- Joins a landing leg to a drone's hull. The leg must come off without opening the hull.
- Datum: where the leg's axis meets the level pad under the hull; x outboard, z up. The leg leans 15.5°, foot outboard.
- Hull: 2 mm nylon with a 32.3 mm hole at the datum, and 4.5 mm holes at (4, ±19.5) and (-24, ±7). A 5 mm plate inside has M4 threads over these.
- Leg: tube of 25 mm outside diameter, with a 3.1 mm notch in its end to set its angle.
- An antenna jack with an M6 x 0.75 thread sits on the leg's axis. Its 5 mm barrel points down the tube.
- A 3 g landing pushes up with 228 N, 106 mm outboard.
- Outdoors; 1,000 a year.

The landing force tips the root about its outboard edge, so the two inboard screws hold it: 228 N x 85 mm / 45 mm = 430 N, or 215 N each. The foot therefore runs out into a toe on that side.

It is milled from aluminium 6061 and anodised, since the tilted bore, the level pad and the threads must agree.

- A 32 mm boss passes through the hull, so the socket can hold 31 mm of tube while only 22 mm shows below.
- The collar is slit on the inboard side, and a cross cut frees it from the foot. One M3 screw then closes it on the tube.
- A 3 mm pin enters the tube's notch.
- The jack screws into the socket's floor.
- The M4 heads sit in 8 mm recesses with 5 mm of metal under them, and are driven from below.

The model, in CadQuery:

```python
"""Leg root. Z runs up the leg; the origin lies on the shell's pad, which is level."""

import math

import cadquery as cq

CLEARANCE = {2.2: 2.5, 2.5: 2.9, 3: 3.4, 4: 4.5}
PRESS = {2: 0.02, 3: 0.03}  # of ISO 2338 pins in reamed aluminium
KEY_D = 3
FIT = 0.05
LEG_LEAN = 15.5
LEG_D = 25
ROOT_PLAN = [(21, -14), (21, 14), (10, 25), (-2, 25), (-40, 6), (-40, -6), (-2, -25), (10, -25)]
ROOT_UNDER, ROOT_END, ROOT_D, ROOT_TOE = -8, -22, 30, (-16, 35)
ROOT_EAR, ROOT_PINCH, ROOT_SLIT, ROOT_RELIEF = (22, 12), (-18, 0, -16), 2.5, 1.5  # the collar is a clamp: reach and width of its ear, its screw, its two saw cuts
ROOT_STOP, ROOT_BOSS, ROOT_KEY = 9, (32, 13), 6  # the socket runs on into a pilot through the shell, where a pin clocks the tube
ROOT_SCREWS = [(4, -19.5), (4, 19.5), (-24, -7), (-24, 7)]
ROOT_GRIP = 5
ROOT_SINK = 8
JACK_THREAD = 6


def leaning(angle, origin=(0, 0, 0)):
    """A level plane, turned about Y."""
    a = math.radians(angle)
    return cq.Plane(origin=origin, xDir=(math.cos(a), 0, -math.sin(a)), normal=(math.sin(a), 0, math.cos(a)))


def root_collar():
    """The collar's blank, with the ear on the inboard side."""
    height = ROOT_UNDER - ROOT_END
    ear = (
        cq.Workplane("XY", origin=(-ROOT_EAR[0], 0, ROOT_END))
        .box(*ROOT_EAR, height, centered=(False, True, False))
        .edges("|Z and <X")
        .fillet(1)
    )
    return (
        cq.Workplane("XY", origin=(0, 0, ROOT_END))
        .circle(ROOT_D / 2)
        .extrude(height)
        .union(ear)
        .edges("|Z")
        .edges(cq.selectors.BoxSelector((-ROOT_D / 2, -ROOT_EAR[1], ROOT_END), (-1, ROOT_EAR[1], ROOT_UNDER)))
        .fillet(1.5)
    )


pad, bore = leaning(LEG_LEAN), (LEG_D + FIT) / 2
toe = leaning(ROOT_TOE[1], (ROOT_TOE[0], 0, ROOT_UNDER))

boss = cq.Workplane(pad).circle(ROOT_BOSS[0] / 2).extrude(ROOT_BOSS[1])
boss = boss.faces(cq.selectors.DirectionMinMaxSelector(pad.zDir)).edges().chamfer(0.5)

collar = (
    root_collar()
    .cut(
        cq.Workplane("XY", origin=(-2 * ROOT_D, 0, 0))
        .box(2 * ROOT_D, ROOT_SLIT, -2 * ROOT_END, centered=(False, True, True))
    )
    .cut(
        cq.Workplane("XY", origin=(-2 * ROOT_D, 0, ROOT_UNDER - ROOT_RELIEF))
        .box(2 * ROOT_D, 2 * ROOT_D, ROOT_RELIEF, centered=(False, True, False))
    )
    .cut(cq.Workplane("XZ", origin=ROOT_PINCH).circle(CLEARANCE[3] / 2).extrude(ROOT_EAR[1]))
    .cut(cq.Workplane("XZ", origin=ROOT_PINCH).circle(3 / 2).extrude(ROOT_EAR[1], both=True))
)

part = (
    cq.Workplane("XY", origin=(0, 0, ROOT_UNDER))
    .polyline(ROOT_PLAN)
    .close()
    .extrude(25)
    .edges("|Z")
    .fillet(5)
    .cut(cq.Workplane(pad).rect(120, 120).extrude(60))
    .cut(cq.Workplane(toe).rect(120, 120).extrude(-60))
    .union(boss)
    .cut(cq.Workplane(pad).pushPoints(ROOT_SCREWS).circle(CLEARANCE[4] / 2).extrude(-40))
    .cut(
        cq.Workplane(pad)
        .workplane(offset=-ROOT_GRIP)
        .pushPoints(ROOT_SCREWS)
        .circle(ROOT_SINK / 2)
        .extrude(-ROOT_GRIP)
    )
    .union(collar)
    .cut(cq.Workplane("XY", origin=(0, 0, ROOT_END)).circle(bore).extrude(ROOT_STOP - ROOT_END))
    .cut(cq.Workplane(obj=cq.Solid.makeCone(bore + 0.5, bore, 0.5, pnt=cq.Vector(0, 0, ROOT_END))))
    .cut(cq.Workplane("XY").circle(JACK_THREAD / 2).extrude(50, both=True))
    .cut(cq.Workplane("XZ", origin=(0, 0, ROOT_KEY)).circle((KEY_D - PRESS[KEY_D]) / 2).extrude(-ROOT_D))
)

result = part
```
